Upper bearing for the output shaft of a wet-running model servo, fitted once and never oiled again.

1. The shaft is glass-filled nylon, ⌀4.95, and swells by 0.02 when damp. It turns back and forth at up to 110 rpm.
2. Side load at stall is 43 N.
3. The housing is a ⌀8.17 hole in glass-filled PBT, 1.6 deep, with a shoulder at its far end open to ⌀6.65. The bearing goes in from the open end and may not turn or work loose. The plastic has a weld line there and won't stand a heavy press.
4. The shaft's ⌀5.4 shoulder bears on the open end at times.
5. Yearly quantity 200,000.

With no chance to re-oil it, the bearing has to carry its own lubricant. Sintered bronze soaked in oil does that, and pressing forms the whole shape, knurl included.

The bore is ⌀5, which leaves 0.05 play when dry and still some when the shaft has swollen. At 1.6 mm long it sees 43 / (5 x 1.6) = 5.4 MPa at about 0.03 m/s, which is light work for this material.

The outside is ⌀8.2, only 0.03 larger than its hole, so the press centres it without splitting the weld line. Grip against turning comes from 12 low ribs that stand 0.06 proud. They stop 0.2 short of each end, where a narrower nose leads the bush into its hole. Both ends are chamfered, with a 0.25 land that spares the punch a sharp edge.

The model, in OpenSCAD:

```openscad
// Output bush.

$fn = 96;

BUSH_BORE = 5;
BUSH_D = 8.2;
BUSH_H = 1.6;
BUSH_CHAMFER = 0.2;
BUSH_LAND = 0.25;
KNURL_RIBS = 12;
KNURL_R = 0.8;
KNURL_BITE = 0.06;

// From bore to rim at one end of the bush: the face, a chamfer and the land that spares the punch
function bush_end(z, way) =
    let (rim = BUSH_D / 2)
    [
        [BUSH_BORE / 2, z],
        [rim - BUSH_LAND - BUSH_CHAMFER, z],
        [rim - BUSH_LAND, z + way * BUSH_CHAMFER],
        [rim, z + way * BUSH_CHAMFER]
    ];

function reversed(points) = [for (i = [len(points) - 1 : -1 : 0]) points[i]];

// The ribs that bite into the housing
module bush_knurl() {
    difference() {
        for (i = [0 : KNURL_RIBS - 1])
            rotate((i + 0.5) * 360 / KNURL_RIBS)
                translate([BUSH_D / 2 + KNURL_BITE - KNURL_R, 0])
                    circle(KNURL_R);
        circle(BUSH_D / 2 - BUSH_LAND / 2);
    }
}

union() {
    rotate_extrude()
        polygon(concat(bush_end(0, 1), reversed(bush_end(BUSH_H, -1))));
    translate([0, 0, BUSH_CHAMFER])
        linear_extrude(BUSH_H - 2 * BUSH_CHAMFER)
            bush_knurl();
}
```
